- Passes the push and pull of an air cylinder to a sliding plate.
- Datum: the plate's top face, under the cylinder's axis; x along the stroke, measured from the end face of the rod's coupling.
- Rod: axis 40.5 above the plate. The coupling is 24 mm in diameter, with an M10 thread in its end.
- Plate: 20 mm thick, 70 wide here, ending at x = 29. It has two 9 mm holes at x = 12.5, 18 either side of the axis, for screws from below.
- Force: up to 1.9 kN, reversing, a few hundred strokes a day.
- 20 a year.

1.9 kN acting 40.5 above the plate tips the lug with 77 N m, so its foot must be long enough along the stroke. A block 25 thick, 60 wide and 70 high does it. The foot's section of 60 x 25² / 6 = 6,250 mm³ is stressed by 12 MPa, and the two M8 screws share 77 / 0.0125 = 6.2 kN, about 3 kN each.

I saw it from 6061 flat bar. All that remains is drilling, tapping and paint. An 11 mm hole runs through at the rod's height, so an M10 screw clamps the coupling flat against the face and a small error in height or side is taken up there.

The M8 threads go 22 deep from below. That leaves 13 mm of metal under the cross hole.

CAD program (FreeCAD, mm):

```python
"""Push lug. The origin is the middle of its foot, at x = 12.5 from the coupling's end face."""

import FreeCAD as App
import Part
from FreeCAD import Vector

MAGAZINE_STROKE = 300
SPINDLE_X = -320
SPINDLE_Y = -100
CLEAR = {3: 3.4, 4: 4.5, 5: 5.5, 6: 6.6, 8: 9, 10: 11, 12: 13.5, 16: 17.5}  # ISO 273 medium
BLOCK = {  # guide blocks of profile rails, by size: height over the rail's seat, gap, width, length, steel length, hole square, thread depth
    25: (40, 5.5, 48, 84, 58, 35, 8),
    30: (45, 6, 60, 97.4, 70, 40, 10),
    35: (55, 7.5, 70, 112.4, 80, 50, 12),
}
POCKET_R = 190
DISC_X = SPINDLE_X + POCKET_R + MAGAZINE_STROKE
CARRIER = (80, 100, 4)
CARRIER_Y = -470
CARRIER_Z = 1415
CARRIER_TOP = CARRIER_Z + CARRIER[1] / 2
MAG_SEAT = (40, 9.5)
SLIDE_Z, SLIDE_T = CARRIER_TOP + MAG_SEAT[1] + BLOCK[25][0], 20
CYLINDER_Z = 1575
PUSH_LUG, PUSH_LUG_X = (25, 60, 70), 415
RIGHT = Vector(1, 0, 0)

MAG_RAIL_V = CARRIER_Y - SPINDLE_Y
PUSH_SCREWS = [(PUSH_LUG_X + PUSH_LUG[0] / 2 - DISC_X, MAG_RAIL_V + v) for v in (-18, 18)]
PUSH_H = CYLINDER_Z - SLIDE_Z - SLIDE_T

lug = Part.makeBox(*PUSH_LUG, Vector(-PUSH_LUG[0] / 2, -PUSH_LUG[1] / 2, 0))
holes = [Part.makeCylinder(CLEAR[10] / 2, PUSH_LUG[0] + 2, Vector(-PUSH_LUG[0] / 2 - 1, 0, PUSH_H), RIGHT)]
holes += [Part.makeCylinder(8 / 2, 22, Vector(0, v - MAG_RAIL_V, 0)) for _, v in PUSH_SCREWS]

result = lug.cut(holes)
Part.show(result)
```
